We need 10,000 retainers a year to keep a rubber sealing ring in the end of a ball nut, and each must come out with a hand pick when the ring is renewed. The ring lies in a 30 mm round pocket; measured from the nut's end face, a groove 31.6 mm across runs from 0.8 to 1.7 mm deep, and the ring's face starts at 1.7, backed by solid rubber from 24.5 to 30 mm across. A 20 mm shaft turns through the middle, and the place is greasy, with some dust and chips.

A bent wire needs no blanking tool and leaves edges that a pick can reach, so I use 0.8 mm stainless spring wire, which fits the 0.9 mm groove.

The shape is an open hexagon. Its six corners reach 31.6 mm across and sit in the groove, with the whole wire behind the lip. The straight sides cut across at 13.6 mm from the axis. There they lie over the rubber ring, clear the shaft by 3.2 mm, and leave 1 mm to the pocket's wall for the pick.

To pass the 30 mm mouth, each corner must come in by 0.8 mm, which shortens the way round by about 5 mm. The 7 mm gap in one side allows that before the ends meet. The corners are bent at 2 mm to the wire's centre, two wire diameters on the inside, which this wire takes without cracking.

The part in CadQuery (millimetres):

```python
"""Wiper clip. A hexagon of spring wire, open in the middle of the side on +X.

z = 0 is the middle of the wire, which lies 1.2 mm deep from the nut's end face.
"""

from math import cos, pi, sin
import cadquery as cq

clip_groove_d = 31.6
wire_d = 0.8
clip_sides = 6
clip_bend_r = 2
clip_gap = 7
clip_centre_r = (clip_groove_d - wire_d) / 2 - clip_bend_r
clip_apothem = clip_centre_r * cos(pi / clip_sides) + clip_bend_r


def bend_point(corner, direction):
    """Point on the bend at the corner angle, seen from the bend's centre in the given direction."""
    return (
        clip_centre_r * cos(corner) + clip_bend_r * cos(direction),
        clip_centre_r * sin(corner) + clip_bend_r * sin(direction),
    )


half_turn = pi / clip_sides
corners = [(2 * k + 1) * half_turn for k in range(clip_sides)]

wire = cq.Workplane("XY").moveTo(clip_apothem, clip_gap / 2)
for a in corners:
    wire = wire.lineTo(*bend_point(a, a - half_turn)).threePointArc(
        bend_point(a, a), bend_point(a, a + half_turn)
    )
wire = wire.lineTo(clip_apothem, -clip_gap / 2).wire()

clip = (
    cq.Workplane("ZX", origin=(clip_apothem, clip_gap / 2, 0))
    .circle(wire_d / 2)
    .sweep(wire)
)

result = clip
```
